This compound gear of a micro servo turns at about 520 rpm around a fixed hood, up to 3.95 mm across above a 7 mm foot that ends at z=-3.95, and on a 1.2 mm pin that rises from the hood's top, which is z=0. Its two mates are filled-nylon gears on one axis 6.85 mm away: a driving pinion of 11 teeth, module 0.25 and 3.52 mm tip diameter at z=-4.1 to -1.75, above a wheel whose top is at z=-4.1, and a driven wheel of 35 teeth, module 0.3 and 11 mm tip diameter at z=2.3 to 6.2, with a 7.34 mm pinion below it from z=-1.7. The reductions are 3.9 and 3.5, the torque at stall is 53 mN m, a roof boss ends the space at z=6.6, and 50,000 are needed a year.

Both mates are nylon, so this gear is moulded in glass-filled PBT, and unlike plastics meet in each mesh.

The 43-tooth wheel has to lie between two neighbours, at z=-4.1 and -1.7. It is 1.5 mm thick, with 0.45 mm of air to either one once the gear floats 0.05 mm above the hood.

From there a hollow hub carries the drive up past the hood. Outside, the 7.34 mm pinion leaves a radius of 3.18 mm; the hub is 5.9 mm across and clears it by 0.23 mm. Its 4.3 mm bore leaves a 0.8 mm wall and about 0.18 mm of air to the hood.

The upper pinion has 10 teeth and meshes over 3.9 mm, because 53 mN m on a 1.41 mm base radius is 38 N. Above the hood the gear runs on 6.15 mm of pin, which steadies the wheel below. A small raised face on top takes thrust.

CAD program (build123d, mm):

```python
"""Second gear. Wheel with a hollow hub and a pinion above it
The part's z = 0 is the wheel's underside, 3.65 mm below the hood's top. The case heights, such as HOOD_TOP, count from the servo's base."""

import math
from build123d import *

DRAFT = 0.5
SEAM_Z = 16.5  # upper seam
DECK_Z, DECK_T = 13.85, 1  # the deck lies below the upper seam, which makes room for wide teeth
DECK_TOP = DECK_Z + DECK_T
LEAD_IN = 0.3
EDGE_R = 0.3
FAST_CENTRES = 6.85
STAGE_2 = (0.25, 11, 43, 0.6, 3.52, 11.12, FAST_CENTRES)  # gear 1 to gear 2
STAGE_3 = (0.3, 10, 35, 0.3, 3.8, 11, FAST_CENTRES)  # gear 2 to gear 3
PRESSURE_ANGLE = 20
PINION_CLEARANCE, WHEEL_CLEARANCE = 0.3, 0.2  # x module, between the root and the tip of the mating tooth
TOOTH_THINNING = 0.02  # x module, on each gear
MESH_PLAY = 0.02  # by which each centre distance exceeds that of the profile shifts
END_PLAY = 0.05
RIM_GAP = 0.3  # between a turning rim and what it passes
WHEEL_GAP = 0.45  # between wheels that overlap: 0.15 is left with all end play and tilt taken up
GEAR_1_FACE, GEAR_2_FACE, GEAR_3_FACE, OUTPUT_FACE = 0.8, 1.5, 3.9, 5.2
THRUST_TOP = DECK_TOP + 0.2
GEAR_1_Z = THRUST_TOP + END_PLAY
GEAR_2_Z = GEAR_1_Z + GEAR_1_FACE + WHEEL_GAP
OUTPUT_Z = SEAM_Z + RIM_GAP
OUTPUT_TOP = OUTPUT_Z + OUTPUT_FACE
GEAR_3_TOP = OUTPUT_TOP + RIM_GAP + GEAR_3_FACE
GEAR_2_TOP = GEAR_3_TOP + RIM_GAP
GEAR_2_H = GEAR_2_TOP - GEAR_2_Z
BELL_BORE, BELL_D, BELL_H = 4.3, 5.9, GEAR_3_TOP - GEAR_3_FACE - RIM_GAP - GEAR_2_Z  # hollow hub of gear 2
NIPPLE_D = 2.4  # thrust face on top of gear 2
GATE_2_R = 3.8
DIMPLE_D = 1.6
DIMPLE_DEPTH = 0.2
HOOD_TOP = 20
PIN_D, PIN_PLAY = 1.2, 0.02  # the pins are pushed size on size into blind seats, which keep them captive; the gears run free
ON_BASE = (Align.CENTER, Align.CENTER, Align.MIN)
HANGING = (Align.CENTER, Align.CENTER, Align.MAX)


def level(z):
    return Plane.XY.offset(z)


def polar(radius, angle):
    return radius * math.cos(angle), radius * math.sin(angle)


def involute(angle):
    return math.tan(angle) - angle


def tip_radius(stage, pinion=False):
    return stage[4 if pinion else 5] / 2


def teeth(stage, z, pinion=False):
    """Involute outline with fully rounded roots, at height z. A pinion has a gap on +X, a wheel a tooth on -X."""
    module, pinion_count, wheel_count, pinion_shift, *_, centres = stage
    pressure, both = math.radians(PRESSURE_ANGLE), pinion_count + wheel_count
    working = math.acos(module * both / 2 * math.cos(pressure) / (centres - MESH_PLAY))
    wheel_shift = both * (involute(working) - involute(pressure)) / (2 * math.tan(pressure)) - pinion_shift
    count, shift, clearance = (pinion_count, pinion_shift, PINION_CLEARANCE) if pinion else (wheel_count, wheel_shift, WHEEL_CLEARANCE)
    base, pitch = module * count / 2 * math.cos(pressure), 2 * math.pi / count
    root, tip = centres - tip_radius(stage, not pinion) - clearance * module, tip_radius(stage, pinion)
    half_tooth = (math.pi / 2 + 2 * shift * math.tan(pressure) - TOOTH_THINNING) / count + involute(pressure)
    # The flank runs by its roll angle, from where the root's round touches it to the tip.
    top = math.tan(math.acos(base / tip))
    round_bottom = lambda roll: base * (roll + math.tan((math.pi / 2 - (pitch / 2 - half_tooth + roll)) / 2))
    foot = min((top * k / 100 for k in range(5, 100)), key=lambda roll: abs(round_bottom(roll) - root))
    flank = [(base * math.hypot(1, roll), half_tooth - involute(math.atan(roll))) for roll in (foot + (top - foot) * k / 5 for k in range(6))]
    with BuildSketch(level(z)) as outline:
        with BuildLine():
            for k in range(count):
                middle = k * pitch + (pitch / 2 if pinion else math.pi)
                rising = [polar(r, middle - a) for r, a in flank]
                falling = [polar(r, middle + a) for r, a in reversed(flank)]
                Spline(rising)
                ThreePointArc(rising[-1], polar(tip, middle), falling[0])
                Spline(falling)
                ThreePointArc(falling[-1], polar(root, middle + pitch / 2), polar(flank[0][0], middle + pitch - flank[0][1]))
        make_face()
    return outline.sketch


def blind_hole(d, depth, lead_in=LEAD_IN):
    """A flat-bottomed hole with a chamfered mouth, from z = 0 downward."""
    with BuildPart() as hole:
        with BuildSketch(Plane.XZ):
            Polygon((0, 0), (0, -depth), (d / 2, -depth), (d / 2, -lead_in), (d / 2 + lead_in, 0), align=None)
        revolve(axis=Axis.Z)
    return hole.part


def drafted(outline, height, angle=DRAFT):
    """A prism on a level outline, upward or downward, whose sides lean in by the draft angle."""
    with BuildPart() as prisms:
        for face in outline.faces():
            neutral = Plane(face.center(), z_dir=(0, 0, height))
            with BuildPart() as prism:
                extrude(face, abs(height), dir=neutral.z_dir)
                draft([f for f in prism.faces() if abs(f.normal_at().Z) < 0.5], neutral, angle)
    return prisms.part


def gate_dimples(radius, depth=DIMPLE_DEPTH):
    """Three hollows in a ring, from z = 0 upward."""
    with BuildPart() as dimples:
        with PolarLocations(radius, 3):
            Cone(DIMPLE_D / 2, DIMPLE_D / 2 - DIMPLE_DEPTH, depth, align=ON_BASE)
    return dimples.part


hollow = HOOD_TOP + END_PLAY - GEAR_2_Z
with BuildPart() as gear:
    extrude(teeth(STAGE_2, 0), GEAR_2_FACE)
    # tall hub that stands over the hood
    with BuildSketch(level(GEAR_2_FACE), mode=Mode.PRIVATE) as hub:
        Circle(BELL_D / 2)
    add(drafted(hub.sketch, BELL_H - GEAR_2_FACE, 2 * DRAFT))
    fillet(gear.edges().group_by(Axis.Z)[-1], EDGE_R)
    extrude(teeth(STAGE_3, BELL_H, pinion=True), GEAR_2_H - RIM_GAP - BELL_H)
    with Locations((0, 0, GEAR_2_H)):
        Cylinder(NIPPLE_D / 2, RIM_GAP, align=HANGING)
    add(gate_dimples(GATE_2_R), mode=Mode.SUBTRACT)
    with BuildSketch(mode=Mode.PRIVATE) as bore:
        Circle(BELL_BORE / 2)
    add(drafted(bore.sketch, hollow, 2 * DRAFT), mode=Mode.SUBTRACT)
    with Locations(Location((0, 0, hollow), (180, 0, 0))):
        add(blind_hole(PIN_D + PIN_PLAY, GEAR_2_H - hollow), mode=Mode.SUBTRACT)

result = gear.part
```
